- Keeps fingers and loose cables out of the nip between a drive pinion and the wheel below it.
- Datum: the pinion's axis, and the bracket face on which its reducer sits; depths run from that face toward the gears.
- Bracket: 35 mm thick, its rear edge 63 mm behind the axis. Two M5 threads in that edge, at 17.5 mm depth, 33 mm above and below the axis.
- Pinion: 68 mm over the teeth, which lie at 42 to 64 mm depth.
- Wheel: axis 82 mm below, 104 mm over the teeth, same depth. Its 52 mm hub continues beyond 64 mm.
- A machine wall stands 65 mm in front of the axis. Bearing screws start at 87 mm depth.
- A separate flat lid will close the top.
- No load beyond a hand's push; must come off for setting the gears.
- 40 a year.

The bracket already closes one side of the gears and the machine wall another. Two sides remain, the rear and the far face, and one L-shaped sheet covers both. It is laser-cut from 2 mm DC01 and folded once.

The rear leg lies against the bracket's edge and takes both M5 screws in 5.5 mm holes. Two screws free it when the gears are set.

The other leg crosses in front of the teeth at 68 to 70 mm depth, 4 mm clear of them. It stops 3 mm short of the machine wall, so the guard does not jam when the bracket is shifted.

The guard is 108 mm high, 54 mm each way from the axis. The gears meet 32 mm below the axis, so the nip is covered by a further 22 mm. It cannot go much lower: the top of the wheel's hub is at 56 mm, only 2 mm below the sheet's edge.

The folded sheet alone would not keep fingers out from below: at its lower edge a gap of 19 mm would stay open between the rear leg and the wheel's teeth, and the nip is only some 40 mm away. So a 2 mm strip, 15 x 29 mm, is welded inside the rear leg flush with its lower edge, from 37 to 66 mm depth; it leaves about 4 mm beside the teeth. It passes the bracket with 2 mm to spare, so the guard still lifts off. In front, a plate below the machine wall already comes within about 5 mm of the wheel.

The part in OpenSCAD (millimetres):

```openscad
// Gear guard. With its lid, the bracket and the machine wall it covers the nip of pinion and wheel; a strip narrows the gap below.
//
// The origin lies on the pinion's axis, in the bracket face under the reducer; depth runs to -Y, the rear is +X and up is +Z.

$fn = 96;
eps = 0.01;

CLEARANCE_M5 = 5.5;  // ISO 273, medium

BRIDGE_W = 150;
SHAFT_X = 140;
BRACKET_W = 126;
BRACKET_T = 35;
GUARD_T = 2;
GUARD_H = 108;
GUARD_REACH = 70;
GUARD_SCREWS = 66;
// beside the wheel's teeth; it starts at that depth, clear of the bracket
GUARD_STRIP_W = 15;
GUARD_STRIP_L = 29;
GUARD_STRIP_START = 37;
GUARD_FRONT = BRIDGE_W / 2 - SHAFT_X + 3;
GUARD_BEND = GUARD_T;  // inside radius

function arc(centre, r, from, to, steps = $fn / 4) =
    [for (k = [0 : steps]) let (a = from + (to - from) * k / steps) centre + r * [cos(a), sin(a)]];

// A bent strip: along the front, then round the bend and up the rear leg.
module guard_section() {
    bend = [BRACKET_W / 2 - GUARD_BEND, -GUARD_REACH + GUARD_T + GUARD_BEND];
    polygon(concat(
        [[GUARD_FRONT, -GUARD_REACH]],
        arc(bend, GUARD_BEND + GUARD_T, -90, 0),
        [[BRACKET_W / 2 + GUARD_T, 0], [BRACKET_W / 2, 0]],
        arc(bend, GUARD_BEND, 0, -90),
        [[GUARD_FRONT, -GUARD_REACH + GUARD_T]]
    ));
}

module guard_holes() {
    for (z = [-GUARD_SCREWS / 2, GUARD_SCREWS / 2])
        translate([BRACKET_W / 2 - eps, -BRACKET_T / 2, z])
            rotate([0, 90, 0])
                cylinder(d = CLEARANCE_M5, h = GUARD_T + 2 * eps);
}

module guard() {
    difference() {
        union() {
            linear_extrude(height = GUARD_H, center = true)
                guard_section();
            // welded inside the rear leg, flush with its lower edge
            translate([BRACKET_W / 2 - GUARD_STRIP_W, -GUARD_STRIP_START - GUARD_STRIP_L, -GUARD_H / 2])
                cube([GUARD_STRIP_W + eps, GUARD_STRIP_L, GUARD_T]);
        }
        guard_holes();
    }
}

guard();
```
